A light indoor robot needs grip on tables and printed mats. This part goes on its plastic wheels by hand and must come off again without tools or glue.

Requirements, from the wheel's axis and middle plane:
- Rim: 58.6 mm diameter at the middle, 7.8 mm wide, plain edges.
- Running diameter: 65 mm.
- Chassis side: a flat face 8.1 mm inboard of the middle plane.
- Screw heads on that face come within 5.7 mm of the middle plane and reach 25.1 mm from the axis.
- Drive: up to 0.08 N m at the wheel, so 2.5 N at the tread.
- Radial load: up to 57 N for a moment when a hand presses on the robot.
- The wheel turns on the spot, which drags the tread sideways.
- Quantity: 4,000 a year.

Grip and stretch call for rubber. I choose natural rubber, compression moulded, because it grips well and survives being pulled over a rim.

The section is a channel. Its seat is moulded at 57.6 mm, 1 mm under the rim, so fitting stretches it by 1.7 % and it holds itself on. Lips 0.6 mm deep close over both edges of the rim against the sideways drag of turning.

At 12 mm wide, it has 2.1 mm of rubber beside each rim edge and stays 2.1 mm off the chassis. It does reach past the plane of the screw heads, but its bore of 56.4 mm leaves 3.1 mm round them.

Once it is stretched on, 3.2 mm of rubber should lie between the rim and the 65 mm tread. Stretching lifts the tread along with the seat, so I mould the tread at 64.1 mm. Rubber keeps its volume, which gives √(64.1² − 57.6² + 58.6²) = 65.0 mm on the rim. A tread moulded at 65 mm would have 3.7 mm of rubber under it and run at about 65.9 mm. The shoulders have a radius of 2.8 mm so that the edge does not catch in a turn, and the lips 0.9 mm so that they slide over the rim. Together they take 3.7 mm of the sides, which are 3.85 mm high.

The model, in build123d:

```python
"""Tyre. A channel whose lips close round the rim; its middle plane is z = 0."""

from build123d import *

MODULE = 7.8
TYRE_D, TYRE_W, TYRE_SHOULDER, TYRE_LIP_D, TYRE_LIP_R = 64.1, 12, 2.8, 56.4, 0.9  # as moulded; the tread runs at 65
RIM_D, RIM_WALL, RIM_STRETCH = 58.6, 1.9, 1  # the tyre's seat is moulded under size

with BuildPart() as tyre:
    with BuildSketch(Plane.XZ) as section:
        with Locations(((TYRE_D + TYRE_LIP_D) / 4, 0)):
            Rectangle((TYRE_D - TYRE_LIP_D) / 2, TYRE_W)
        fillet(section.vertices().group_by(Axis.X)[0], TYRE_LIP_R)
        fillet(section.vertices().group_by(Axis.X)[-1], TYRE_SHOULDER)
        with Locations(((RIM_D - RIM_STRETCH) / 2, 0)):
            Rectangle(RIM_WALL, MODULE, align=(Align.MAX, Align.CENTER), mode=Mode.SUBTRACT)
    revolve(axis=Axis.Z)  # seat and tread as moulded: stretching lifts both by about half a millimetre

result = tyre.part
```
